Our robot's gripper takes 20 kg crates by the hand holes in their ends, with one finger at each end. Each finger needs something at its lower end that carries the rim of the hand hole and can't slip out, even if the clamping force drops.

Datum is the centre of the finger's underside, 12 thick and 150 wide, with M5 threads at 0 and ±55 across. A 5 mm rubber pad sits on the inner face and presses on the crate. The hand hole is at least 100 wide and 30 high, and the rim over it up to 15 thick. With the gripper open, the crate's end is 51 mm from datum, and nothing may touch it. Allow 100 N down per finger, and 400 N pulling the crate away lengthwise. Food plants wash these; 600 a year.

Holding by shape is safer than holding by friction, so this is a tongue with an upturned lip. It is laser-cut from 3 mm stainless plate, which stands washing uncoated, and has one bend.

The tongue is 80 wide, leaving 10 mm each side in the smallest hand hole. The lip stands 18 mm beyond the pad's face, so a 15 mm rim has 3 mm of play. It is 16 high overall, which passes a 30 mm hole easily. The whole hook reaches 32 mm from the finger's centre and clears the crate by 19 when open.

The strength is ample. 100 N at 14 mm from the finger's face gives 12 MPa in the tongue. 400 N at the lip's tip, 14.5 mm above the middle of the tongue's thickness, gives 400 x 14.5 / 120 = 48 MPa, and the straight pull adds 2. Both loads together make 62 MPa, under a third of what stainless plate bears before it yields. The root spans the finger's 150 mm and takes all three screws. It ends at the finger's face, behind the pad's.

The model, in FreeCAD:

```python
"""Finger hook. x = 0 under the middle of the finger; the tongue reaches toward -x, and its lip is bent up.

z = 0 is the hook's underside; the finger's underside lies on z = 3.
"""

import math
import FreeCAD as App
import Part
from FreeCAD import Vector

CLEAR = {3: 3.4, 4: 4.5, 5: 5.5, 6: 6.6, 8: 9, 10: 11, 12: 13.5, 16: 17.5}
BEAM_SIZE = (680, 150)
FINGER_T = 12
PAD_T = 5
HOOK_T, HOOK_BEND_R, TONGUE_W, LIP_GAP, LIP_H = 3, 4, 80, 18, 16  # the tongue enters the crate's hand hole, and its lip stands behind the grip
HOOK_ROOT = (-FINGER_T / 2, 8)  # it ends at the finger's face, behind the pad's

HOOK_SCREW_Y = (-55, 0, 55)
LIP_X = -FINGER_T / 2 - PAD_T - LIP_GAP - HOOK_T  # from the middle of the finger

t, r = HOOK_T, HOOK_BEND_R

# The root under the finger
root = Part.makeBox(HOOK_ROOT[1] - HOOK_ROOT[0], BEAM_SIZE[1], t, Vector(HOOK_ROOT[0], -BEAM_SIZE[1] / 2, 0))


def bend(radius):
    """The points of a quarter bend, from the tongue to the lip."""
    x, z = LIP_X + r + t, r + t
    d = radius * math.sqrt(0.5)
    y = -TONGUE_W / 2
    return Vector(x, y, z - radius), Vector(x - d, y, z - d), Vector(x - radius, y, z)


# The tongue and its lip, drawn from the side
outer, inner = bend(r + t), bend(r)
side = -TONGUE_W / 2
root_low = Vector(HOOK_ROOT[0], side, 0)
root_high = Vector(HOOK_ROOT[0], side, t)
lip_outer = Vector(LIP_X, side, LIP_H)
lip_inner = Vector(LIP_X + t, side, LIP_H)
profile = Part.Wire([
    Part.LineSegment(root_low, outer[0]).toShape(),
    Part.Arc(*outer).toShape(),
    Part.LineSegment(outer[2], lip_outer).toShape(),
    Part.LineSegment(lip_outer, lip_inner).toShape(),
    Part.LineSegment(lip_inner, inner[2]).toShape(),
    Part.Arc(*reversed(inner)).toShape(),
    Part.LineSegment(inner[0], root_high).toShape(),
    Part.LineSegment(root_high, root_low).toShape(),
])
tongue = Part.Face(profile).extrude(Vector(0, TONGUE_W, 0))

hook = root.fuse(tongue).removeSplitter()

# Only the upright edges of the root and its inner corners have their middle at half the thickness
corners = [e for e in hook.Edges if abs(e.CenterOfMass.z - t / 2) < 0.01]
hook = hook.makeFillet(4, corners)

for y in HOOK_SCREW_Y:
    hook = hook.cut(Part.makeCylinder(CLEAR[5] / 2, t + 2, Vector(0, y, -1)))

result = hook
Part.show(result)
```
